A robot's shin is split along its middle plane, y = 0, so that a crank and a rod can be laid in. You design the half at negative y; 60 a year, two per robot. Origin on the knee's axis, z up, x backward.

In one leg it hangs on the knee hub at y = -36: a 96 mm spigot and eight M5 threads on a 110 mm circle, the first at 22.5 degrees. In the other leg the same face carries a guard ring with twelve M3 screws on 128 mm.

The ankle's 12 mm pin is at z = -348, in a flanged bush 14 x 12; the ankle's spacer stands at y = -20.2. The other half brings M4 screws at (x, z) = (-44, -80), (-33, -170), (-22, -255), (-4, -322), and slips over a 4 mm dowel that is pressed into this half at (-19, -285).

The crank swings behind the knee on a 65 mm radius, and its 22 mm wide rod runs down behind the shin. At toe-off 1.0 kN of weight and 3.2 kN of rod pull act in the middle plane.

The load acts 36 mm off the cheek that holds the shin: 4.2 kN × 36 mm = 151 Nm of bending. That calls for 7075, and sixty a year for milling from billet.

The half is a channel, open behind for crank and rod, with a solid spine in front for the four M4 threads and the dowel. Most of the cheek at the hub is 3 mm thick. Between the spine and the two nearest hub screws it is 9 mm, which makes it nine times as strong in bending there. The drum round the knee has a hollow set 1 mm off centre, so its wall grows from 3 to 4 mm toward the spine.

Below, the outside tapers toward the ankle. The pocket follows in steps and leaves a cheek 2.5 to 4.5 mm thick. At the ankle the lug is faced at 19 mm for the bush's 1 mm flange, 0.2 mm short of the spacer. A long bevel narrows the front.

CAD program (build123d, mm):

```python
"""Shin left half."""

import math
from functools import cache
from typing import NamedTuple
from build123d import *

ADD = Mode.ADD
CUT = Mode.SUBTRACT
X, Y, Z = Vector(1, 0, 0), Vector(0, 1, 0), Vector(0, 0, 1)
WAYS = {"x": X, "y": Y, "z": Z}
VIEWS = {"x": Plane.YZ, "y": Plane.XZ, "z": Plane.XY}  # sketches across x are (y, z), across y (x, z), across z (x, y)
CAP, BUTTON, SUNK, TAPPING, WING = "ISO4762", "ISO7380", "ISO10642", "TAPPING", "wing screw"
PITCH = {2.5: 0.45, 3: 0.5, 4: 0.7, 5: 0.8, 6: 1, 8: 1.25, 10: 1.5}
CLEARANCE = {2.5: 2.9, 2.9: 3.4, 3: 3.4, 4: 4.5, 5: 5.5, 6: 6.6, 8: 9}
HEADS = {CAP: {2.5: (4.5, 2.5), 3: (5.5, 3), 4: (7, 4), 5: (8.5, 5), 6: (10, 6)}, BUTTON: {3: (5.7, 1.65), 4: (7.6, 2.2), 8: (14, 4.4)},
         SUNK: {3: (6.72, 1.86), 4: (8.96, 2.48), 5: (11.2, 3.1)}, TAPPING: {2.9: (5.5, 2.4)}, WING: {5: (16, 20)}}
DOWEL_TIGHT = 3.98
BUSH = 14


class Bolts(NamedTuple):
    """Screws of one size: what they pass through is `grip` thick, and their heads look toward `out`."""
    kind: str
    m: float
    length: float
    grip: float
    out: Vector
    seats: list


def bolts(kind, m, length, grip, way, level, spots):
    axis = way[1]
    seats = [VIEWS[axis].from_local_coords(spot) + WAYS[axis] * level for spot in spots]
    return Bolts(kind, m, length, grip, WAYS[axis] * (1 if way[0] == "+" else -1), seats)


def polar(radius, angle, centre=(0, 0)):
    return centre[0] + radius * math.cos(math.radians(angle)), centre[1] + radius * math.sin(math.radians(angle))


def circle_of(d, count, centre=(0, 0), start=None):
    return [polar(d / 2, (180 / count if start is None else start) + 360 * k / count, centre) for k in range(count)]


def facing(origin, z_dir, x_dir):
    return Plane(origin, x_dir=x_dir, z_dir=z_dir)


HUB_SPIGOT = 96
SHIN, SHIN_HALF, SHIN_LUG_HALF, SHIN_DRUM_R, SHIN_WALL = 348, 36, 25, 80, 3
SHIN_CHEEK_R = 68
SHIN_DRUM_END = 124
SHIN_SPOT_FACE = 19  # the lug steps down to this half width, where the flange of the ankle's bush lies
SHIN_ROOT, SHIN_ROOT_THICK = [(0, 0), polar(100, 185), (-100, -86), (5, -86, 6.5), (5, -26)], 9  # the cheek is thick between the spine and the two nearest screws of the hub
SHIN_ROOM_AT = (0.8, 0.6)  # the drum's hollow lies off centre, so that its wall thickens toward the spine
SHIN_OUTLINE = [(0, 0, SHIN_CHEEK_R), (*polar(SHIN_DRUM_R - 10, SHIN_DRUM_END - 4), 10.1), (0, 0, SHIN_DRUM_R), (-69, -60, -11), (0, -SHIN, 17),
                (45.5, -298, -34), (43, -240, 0), (66, -115, 0), (54, -36, 20)]
SHIN_BEVEL, SHIN_BEVEL_SLOPE = ((-55, 22, -82), (-22, 8, -314)), 40  # it leaves a narrow front between these points and their mirror images
SHIN_SPOTS = [(-44, -80), (-33, -170), (-22, -255), (-4, -322)]
SHIN_DOWEL = (-19, -285)
SHIN_BOLTS = bolts(CAP, 4, 16, 8, "+y", 8, SHIN_SPOTS)
HUB_SPOTS = circle_of(110, 8)
HUB_ROWS = [(10, SHIN_WALL, HUB_SPOTS[:4] + HUB_SPOTS[6:]), (16, SHIN_ROOT_THICK, HUB_SPOTS[4:6])]  # the screws through the root are longer
HUB_BOLTS = {s: [bolts(CAP, 5, length, grip, way, s * (SHIN_HALF - grip), spots) for length, grip, spots in HUB_ROWS] for s, way in ((-1, "+y"), (1, "-y"))}
KNEE_RING_BOLTS = bolts(BUTTON, 3, 12, 9, "-y", -SHIN_HALF - 9, circle_of(128, 12, start=0))


def disc(d, centre=(0, 0)):
    return Face(Wire.make_circle(d / 2, Plane((*centre, 0))))


def chain(arcs):
    """A face bounded by (start, middle, end) arcs or single points, joined by straight lines."""
    edges = []
    for this, after in zip(arcs, arcs[1:] + arcs[:1]):
        if len(this) == 3:
            edges.append(Edge.make_three_point_arc(*this))
        if (after[0] - this[-1]).length > 1e-6:
            edges.append(Edge.make_line(this[-1], after[0]))
    face = Face(Wire(edges))
    return face if face.normal_at().Z > 0 else -face


def outline(points):
    """A polygon through (u, v), or (u, v, r) where the corner is rounded."""
    arcs = []
    for before, point, after in zip(points[-1:] + points[:-1], points, points[1:] + points[:1]):
        p = Vector(point[:2])
        if len(point) == 2:
            arcs.append([p])
            continue
        a, b, r = (Vector(before[:2]) - p).normalized(), (Vector(after[:2]) - p).normalized(), point[2]
        half = math.acos(a.dot(b)) / 2
        arcs.append([p + a * r / math.tan(half), p + (a + b).normalized() * (r / math.sin(half) - r), p + b * r / math.tan(half)])
    return chain(arcs)


def wrap(circles, inset=0):
    """The outline of a band laid anticlockwise round circles (u, v, r); it passes behind those with a negative r."""
    circles = [(Vector(u, v), r - inset) for u, v, r in circles]
    normals = []
    for (p, r), (q, s) in zip(circles, circles[1:] + circles[:1]):
        normals.append(math.atan2((q - p).Y, (q - p).X) - math.acos((r - s) / (q - p).length))
    arcs = []
    for (p, r), a, b in zip(circles, normals[-1:] + normals[:-1], normals):
        sweep = (b - a) % math.tau if r > 0 else -((a - b) % math.tau)
        arcs.append([p + Vector(math.cos(t), math.sin(t)) * r for t in (a, a + sweep / 2, b)] if r else [p])
    return chain(arcs)


def window(u0, u1, v0, v1, r=None):
    return outline([(u, v, r) if r else (u, v) for u, v in ((u0, v0), (u1, v0), (u1, v1), (u0, v1))])


def eased(sketch, r):
    """A pocket's outline with the cutter's radius in each sharp corner."""
    faces = []
    for face in sketch.faces():
        sharp = []
        for vertex in face.vertices():
            p = Vector(vertex)
            ways = [e.tangent_at(t) for e in face.edges() for t in (0, 1) if (e.position_at(t) - p).length < 1e-4]
            if len(ways) == 2 and abs(ways[0].dot(ways[1])) < 0.999:
                sharp.append(vertex)
        faces.append(face.fillet_2d(r, sharp) if sharp else face)
    return faces


def laid(axis, face, level):
    return Pos(WAYS[axis] * level) * (VIEWS[axis] * face)


def slab(axis, sketch, start, end, mode=ADD):
    """Extrudes a sketch, or several, along an axis."""
    faces = [face for item in (sketch if isinstance(sketch, list) else [sketch]) for face in item.faces()]
    extrude([laid(axis, face, min(start, end)) for face in faces], abs(end - start), dir=WAYS[axis], mode=mode)


def facet(a, b, c, inset=0):
    """Cuts off what lies beyond the plane through three points, anticlockwise from outside."""
    normal = (Vector(b) - Vector(a)).cross(Vector(c) - Vector(a)).normalized()
    split(bisect_by=Plane(Vector(a) - normal * inset, z_dir=normal), keep=Keep.BOTTOM)


def pegs(seats, out, d, start, end, mode=CUT):
    """Round holes or bosses at the seats, from start to end along out."""
    add([Solid.make_cylinder(d / 2, end - start, Plane(seat + out * start, z_dir=out)) for seat in seats], mode=mode)


def moved(screws, plane):
    out = plane.from_local_coords(screws.out) - plane.origin
    return screws._replace(out=out, seats=[plane.from_local_coords(seat) for seat in screws.seats])


def drilled(screws, sink=0):
    """Clearance holes, with countersinks for sunk heads, or counterbores `sink` deep."""
    head, high = HEADS[screws.kind][screws.m]
    pegs(screws.seats, screws.out, CLEARANCE[screws.m], -screws.grip, 0)
    if screws.kind == SUNK:
        add([Solid.make_cone(head / 2, screws.m / 2, high, Plane(seat, z_dir=-screws.out)) for seat in screws.seats], mode=CUT)
    if sink:
        pegs(screws.seats, screws.out, head + 1.2, 0, sink)


def tapped(screws, through=0):
    """Threads for the screws: blind, or through a wall that thick."""
    if screws.kind == TAPPING:
        pegs(screws.seats, screws.out, 2.3, -screws.length - 2, -screws.grip)
    elif through:
        pegs(screws.seats, screws.out, screws.m, -screws.grip - through, -screws.grip)
    else:
        pitch = PITCH[screws.m]
        pegs(screws.seats, screws.out, screws.m, -screws.length - 2 * pitch, -screws.grip)
        pegs(screws.seats, screws.out, screws.m - pitch, -screws.length - 4 * pitch, -screws.grip)


def lead_in(d, mouth, out):
    """The chamfer at the mouth of a bore."""
    add(Solid.make_cone(d / 2 + 0.5, d / 2, 0.5, Plane(mouth, z_dir=-out)), mode=CUT)


@cache
def shin_half():
    """Half of the shin, at +y: a channel that is open behind, for the crank and the rod. Its waist leaves the rod's pin room as the toes point down.
    It hangs on the hub by one cheek, whose thick root takes the bending from the weight and the rod's pull."""
    head = [(-58, -36), (-49, -68, 6.5), (-37, -73, 5), (-37, -87, 5), (-46, -96, 6.5)]
    spine = [*head, (-39, -155, 6.5), (-26, -163, 5), (-26, -177, 5), (-34, -186, 6.5), (-28, -240, 6.5), (-15, -248, 5), (-12, -310, 6.5)]
    top, foot = map(Vector, SHIN_BEVEL)
    along, length = (foot - top).normalized(), (foot - top).length
    out = Vector(polar(1, SHIN_BEVEL_SLOPE)).cross(along)
    root, floor = outline(SHIN_ROOT), SHIN_HALF - SHIN_ROOT_THICK
    with BuildPart() as part:
        slab("y", wrap(SHIN_OUTLINE), 0, SHIN_HALF)
        facet((0, SHIN_HALF, -SHIN_DRUM_R), (10, SHIN_HALF, -SHIN_DRUM_R), (0, SHIN_LUG_HALF, 20 - SHIN))
        extrude(facing(top, along.cross(out), along) * outline([(-19, 16), (0, 0, 10), (length, 0, 10), (length + 19, 16)]), 40, both=True, mode=CUT)
        behind = [(100, 95), polar(115, SHIN_DRUM_END), polar(20, SHIN_DRUM_END)]
        room = outline([(-8, 0), (-8, -86, 6.5), (100, -86), *behind]) + disc(2 * (SHIN_DRUM_R - SHIN_WALL), SHIN_ROOM_AT)
        slab("y", room, 0, floor, CUT)
        beside, = eased(room - root - window(-100, SHIN_ROOT[-1][0], -100, SHIN_ROOT[-1][1]), 6.5)
        slab("y", (beside & room) + disc(HUB_SPIGOT + 1), floor, SHIN_HALF - SHIN_WALL, CUT)
        slab("y", outline([*spine, (100, -310), *behind]), 0, 13, CUT)
        slab("y", outline([*head, (-38, -155, 6.5), *spine[6:8], (-32, -186, 6.5), (-22, -240, 6.5), (-15, -248, 5), (-9, -310, 6.5), (100, -310), *behind]), 13, 18, CUT)
        slab("y", outline([*head[:3], (-36, -130, 6.5), (-26, -163, 6.5), (-14, -250, 6.5), (-3, -310, 6.5), (100, -310), *behind]), 18, 23, CUT)
        for x, end, depth in ((-8, -272, 25), (-12, -232, 26.7), (-17, -192, 28.5), (-24, -152, 30.3), (-30, -112, 32)):
            slab("y", window(x, 100, end, -40, 6.5), 23, min(depth, floor), CUT)
            if depth > floor:
                slab("y", eased(window(x, 100, end, -40) - root, 6.5), floor, depth, CUT)
        slab("y", [disc(HUB_SPIGOT), disc(BUSH, (0, -SHIN))], 0, SHIN_HALF, CUT)
        slab("y", outline([(36, -SHIN), (0, 22 - SHIN, 19), (-36, -SHIN), (0, -SHIN - 40)]), SHIN_SPOT_FACE, SHIN_HALF, CUT)
        lead_in(BUSH, (0, SHIN_SPOT_FACE, -SHIN), Y)
        for screws in HUB_BOLTS[1]:
            drilled(screws)
        tapped(moved(KNEE_RING_BOLTS, Plane.XY.rotated((0, 0, 180))), through=SHIN_ROOT_THICK)
    return part.part


with BuildPart() as part:
    mirror(shin_half(), about=Plane.XZ)
    tapped(SHIN_BOLTS)
    slab("y", disc(DOWEL_TIGHT, SHIN_DOWEL), -5, 0, CUT)

result = part.part
```
